- Cools the mains-side power devices of a supply. It stands on their circuit board and reaches the case's top sheet.
- Datum: z from the board's upper face, y from the sink's middle plane, x along the air stream.
- Board: M3 screws from below at x −58 and 22, y 0. Each passes through a plain round spacer, 6 mm across and 3 mm long, between board and sink. Live pads lie under the sink; keep 3 mm above them.
- Top sheet: underside z 74.19; one M3 screw from above at x −18, y 0.
- Devices, all with M3 screws at z 18: on the +y side at x 10, −9, −33 and −50; on the −y side a bridge rectifier at x 0. With their pads they reach z 29.
- A live choke begins at x 28.5; keep 3 mm from it. The board ends at x −64.
- Heat: about 35 W, estimated, in moving air; aim for a 50 K rise.
- Shocks of 10 g.
- 1,000 a year.

Devices sit on both sides, so the sink is an upright web with flat faces below and fins above. It is extruded in 6063-T6, sawn to 86 mm, then drilled and tapped.

The web is 6 mm thick because M3 screws enter its top and bottom edges, which leaves 1.5 mm of metal on each side of the thread. These threads are 7 mm deep. The device screws are tapped straight through the web.

Seven fins a side start at z 30.5, just above the pads. They are 1.5 mm thick with 4.5 mm gaps and 30 mm across overall. That gives about 0.037 m² in the air. 35 W at a 50 K rise then needs 35 / (0.037 x 50) = 19 W/m²K, which moving air should give; it is to be measured.

The web begins at z 3, over the live pads, and ends flush with the top sheet's underside. Held at both ends, it does not rock on the board. Its end at x 25 leaves 3.5 mm to the choke.

The part in CadQuery (millimetres):

```python
"""Boost heat sink."""

import cadquery as cq

H = 85
T = 1.21  # thickness of the top sheet
M3 = 3
PCB = 1.6
DEVICE_HOLE = 18
FRONT_Z = 8
WEB_X, WEB_Y, WEB_T, WEB_FINS, FIN, FIN_TOPS = (-61, 25), 70, 6, 30, 1.5, range(32, 69, 6)
SPACER, WEB_H = 3, H - T - FRONT_Z - PCB  # the sink stands clear of the live pads and is screwed to the top sheet
WEB_SCREWS, TOP_SCREW = [(-58, WEB_Y), (22, WEB_Y)], (-18, WEB_Y)
BOOST_DEVICES, THERMOSTAT_X, BRIDGE_X = [10, -9, -33], -50, 0  # two switches and the diode

WEB_HALF = [(WEB_T / 2, SPACER), *[p for z in FIN_TOPS for p in ((WEB_T / 2, z - FIN), (WEB_FINS / 2, z - FIN), (WEB_FINS / 2, z), (WEB_T / 2, z))],
            (WEB_T / 2, WEB_H)]
WEB_SECTION = WEB_HALF + [(-y, z) for y, z in WEB_HALF[::-1]]
WEB_TAP = 7

sink = (
    cq.Workplane("YZ", origin=(WEB_X[0], 0, 0))
    .polyline(WEB_SECTION)
    .close()
    .extrude(WEB_X[1] - WEB_X[0])
)

device_holes = (
    cq.Workplane("XZ", origin=(0, 0, DEVICE_HOLE))
    .pushPoints([(x, 0) for x in BOOST_DEVICES + [THERMOSTAT_X, BRIDGE_X]])
    .circle(M3 / 2)
    .extrude(WEB_T, both=True)
)
sink = sink.cut(device_holes)

bottom_screws = [(x, 0) for x, _ in WEB_SCREWS]
sink = (
    sink.copyWorkplane(cq.Workplane("XY", origin=(0, 0, SPACER)))
    .pushPoints(bottom_screws)
    .circle(M3 / 2)
    .cutBlind(WEB_TAP)
    .pushPoints(bottom_screws)
    .circle(2.5 / 2)
    .cutBlind(WEB_TAP + 2)
)
sink = (
    sink.copyWorkplane(cq.Workplane("XY", origin=(0, 0, WEB_H)))
    .pushPoints([(TOP_SCREW[0], 0)])
    .circle(M3 / 2)
    .cutBlind(-WEB_TAP)
    .pushPoints([(TOP_SCREW[0], 0)])
    .circle(2.5 / 2)
    .cutBlind(-(WEB_TAP + 2))
)

result = sink
```
